This part joins a vane pump to its motor and closes the pump's rear. Datum: shaft axis at the motor's face, seen from the front.

Motor side: spigot 130 × 3.5 mm, four M10 bolts on a 165 mm circle at 45°, entering 12 mm; shaft 35 mm, seal 35 × 52 × 7 mm. The motor's own flange is a 144 mm disc with a 24 mm wide lug at each bolt, so that air passes between the lugs. The iron cylinder lies 24 mm forward, its 120 mm bore centred 8 mm below the shaft. Round that centre, anticlockwise from the top, come M8 screws at radius 72 mm (0°, 72°, 156°, 252°) and 6 mm dowels at radius 69 mm (63°, 216°). The cylinder's two air galleries, 16 mm wide at radius 74 mm (93° to 128° and 273° to 308°), open onto the front face, which must shut them. The rotor runs 0.07 mm from the front face. Cooling air must pass on into the cylinder's channels, between 6 mm fins every 9°. The fins lie in a duct between the hood and an air guide: they may reach 109 mm to each side of the shaft axis, 84 mm below it and, under an arch of 186 mm radius, 101 mm above it. Left of the top they stop 87 mm above the axis, to clear the hose fitting on the cylinder's inlet. A lifting eye, M8, stands 106 mm above the axis and 15 mm forward, and takes 400 N. The part reaches 145 °C; 3,000 a year.

The front face is a running wall at 0.07 mm from the rotor, so it must stay flat and grow with the iron cylinder. I sand-cast it in iron, machine it and grind that face.

The 24 mm depth is used up in steps: 4 mm for the spigot, 9 mm for the seal's seat and 11 mm of wall with a 36 mm shaft hole. The spigot recess is 0.5 mm deeper than the spigot, so the faces meet first. A short cone leads the seal in. The M10 threads are blind, so they do not open into the front face.

Outside, the flange repeats the cylinder's fins, and air runs straight through both. Two fins beside the top are left out for a 20 mm wide pad, which carries the eye's thread, 18 mm deep. At 400 N the M8 stud sees 11 MPa. The outside is drafted 1.5° both ways from mid-thickness, where the mould parts.

The part in CadQuery (millimetres):

```python
"""Motor flange."""

import math
import cadquery as cq

EYE_DEPTH = 298
ARCH_R = 195
ARCH_TOP = 110
MOTOR_LENGTH = 283
FLANGE_D = 144
LUG_W = 24
SPIGOT_D = 130
FLANGE_PCD = 165
JOURNAL_D = 35
OFFSET = 8
FLANGE_T = 24
EYE_PAD_W = 20
EYE_PAD_TOP = 106
SPIGOT_FLOOR = 4
SEAL_D = 52
SEAL_FLOOR = 13
SHAFT_HOLE = JOURNAL_D + 1
RING_R = 75
FIN_R = 126
FIN_T = 6
FIN_PITCH = 9
FIN_FILLET = 2.5
LOBE_R = 12.5
FIN_SIDE, FIN_BELOW, FIN_ARCH_R = 109, 76, ARCH_R - 9  # the fins fill the duct between hood and air guide
GALLERY_R, GALLERY_W, GALLERY_WALL = 74, 16, 7
GALLERIES = [(93, 128), (273, 308)]  # degrees anticlockwise from the top of the bore
INLET_TOP = 88
DOWEL_D = 6
DOWEL_HOLE = (DOWEL_D, 9, 5.8, 10)
FLANGE_BOLT_HOLE = (10, 15, 8.5, 18)
EYE_HOLE = (8, 18, 6.8, 22)
EYE_Z = EYE_DEPTH - MOTOR_LENGTH


def about_bore(radius, angle):
    """A place round the bore's centre, so many degrees anticlockwise from the top, seen from the front."""
    return -radius * math.sin(math.radians(angle)), radius * math.cos(math.radians(angle)) - OFFSET


BORE_AT = (0, -OFFSET)
CYLINDER_SCREWS = [about_bore(72, a) for a in (0, 72, 156, 252)]
DOWELS = [about_bore(69, a) for a in (63, 216)]  # at both ends of the cylinder; not opposite, so that each piece fits one way only
FLANGE_BOLTS = [
    (FLANGE_PCD / 2 * math.cos(math.radians(a)), FLANGE_PCD / 2 * math.sin(math.radians(a)))
    for a in (45, 135, 225, 315)
]


def drilled(d, depth, core=None, core_depth=None):
    """A blind hole down from z = 0 with its drill point; if tapped, the thread and the core hole under it."""
    core, core_depth = core or d, core_depth or depth
    point = core_depth + core / 2 * math.tan(math.radians(20))
    core_hole = turned((0, 0), (0, -point), (core, -core_depth), (core, 0))
    return cq.Workplane("XY").circle(d / 2).extrude(-depth).union(core_hole)


def turned(*profile):
    """A solid of revolution through corners (diameter, z)."""
    return (
        cq.Workplane("XZ")
        .polyline([(d / 2, z) for d, z in profile])
        .close()
        .revolve(360, (0, 0, 0), (0, 1, 0))
    )


def arc_slot(radius, angles, width):
    """A curved slot round the bore's centre."""
    start, end = angles
    middle = (start + end) / 2
    outer, inner = radius + width / 2, radius - width / 2
    return (
        cq.Workplane("XY")
        .moveTo(*about_bore(outer, start))
        .threePointArc(about_bore(outer, middle), about_bore(outer, end))
        .tangentArcPoint(about_bore(inner, end), relative=False)
        .threePointArc(about_bore(inner, middle), about_bore(inner, start))
        .tangentArcPoint(about_bore(outer, start), relative=False)
        .close()
        .extrude(FLANGE_T / 2)
    )


def fin_tip(angle):
    """How far from the bore's centre a fin ends."""
    x, y = math.cos(math.radians(angle)), math.sin(math.radians(angle))
    centre = ARCH_TOP - ARCH_R + OFFSET
    arch = centre * y + math.sqrt(FIN_ARCH_R**2 - (centre * x) ** 2)
    above = INLET_TOP + OFFSET - 1 if angle > 95 else FIN_R  # room for the hose fitting
    return 1 / max(1 / min(FIN_R, arch), abs(x) / FIN_SIDE, y / above, -y / FIN_BELOW)


def finned_outline(bosses, without=()):
    """The section that flange and cylinder share, so that the channels between their fins run through."""
    body = cq.Workplane("XY").moveTo(*BORE_AT).circle(RING_R).extrude(FLANGE_T / 2)
    for angle in range(0, 360, FIN_PITCH):
        tip = fin_tip(angle)
        if tip > RING_R + 2 * FIN_T and angle not in without:
            fin = (
                cq.Workplane("XY")
                .moveTo(*about_bore(tip / 2, angle - 90))
                .slot2D(tip, FIN_T, angle)
                .extrude(FLANGE_T / 2)
            )
            body = body.union(fin)
    for angles in GALLERIES:
        body = body.union(arc_slot(GALLERY_R, angles, GALLERY_W + 2 * GALLERY_WALL))
    for x, y in CYLINDER_SCREWS:
        body = body.union(cq.Workplane("XY").moveTo(x, y).circle(LOBE_R).extrude(FLANGE_T / 2))
    body = body.union(bosses)
    outline = body.faces(">Z").val().outerWire()
    return outline.offset2D(FIN_FILLET)[0].offset2D(-FIN_FILLET)[0]


def lugged_flange():
    flange = cq.Workplane("XY").circle(FLANGE_D / 2).extrude(FLANGE_T / 2)
    for angle in (45, 135):
        flange = flange.union(
            cq.Workplane("XY").slot2D(FLANGE_PCD + LUG_W, LUG_W, angle).extrude(FLANGE_T / 2)
        )
    return flange


def motor_flange_casting():
    eye_pad = (
        cq.Workplane("XY")
        .box(EYE_PAD_W, EYE_PAD_TOP + 3, FLANGE_T / 2, centered=(True, False, False))
        .edges("|Z")
        .fillet(2)
    )
    outline = finned_outline(lugged_flange().union(eye_pad), without=(90 - FIN_PITCH, 90 + FIN_PITCH))
    half = cq.Workplane("XY").add(outline).toPending().extrude(FLANGE_T / 2, taper=1.5)
    return half.union(half.mirror("XY", (0, 0, FLANGE_T / 2)))


FLANGE_BORE = [(SPIGOT_D, 0), (SPIGOT_D, SPIGOT_FLOOR), (SEAL_D + 1, SPIGOT_FLOOR), (SEAL_D, SPIGOT_FLOOR + 1.5), (SEAL_D, SEAL_FLOOR), (SHAFT_HOLE, SEAL_FLOOR)]  # with the seal's lead-in

flange = motor_flange_casting()
flange = flange.cut(
    cq.Workplane("XZ", origin=(0, EYE_PAD_TOP, 0)).rect(2 * FLANGE_D, 4 * FLANGE_T).extrude(-20)
)
flange = flange.cut(turned((0, 0), *FLANGE_BORE, (SHAFT_HOLE, FLANGE_T), (0, FLANGE_T)))
for x, y in FLANGE_BOLTS:
    flange = flange.cut(drilled(*FLANGE_BOLT_HOLE).rotate((0, 0, 0), (1, 0, 0), 180).translate((x, y, 0)))
flange = flange.cut(cq.Workplane("XY").pushPoints(CYLINDER_SCREWS).circle(8 / 2).extrude(FLANGE_T))
for x, y in DOWELS:
    flange = flange.cut(drilled(*DOWEL_HOLE).translate((x, y, FLANGE_T)))
flange = flange.cut(
    drilled(*EYE_HOLE).rotate((0, 0, 0), (1, 0, 0), -90).translate((0, EYE_PAD_TOP, EYE_Z))
)

result = flange
```
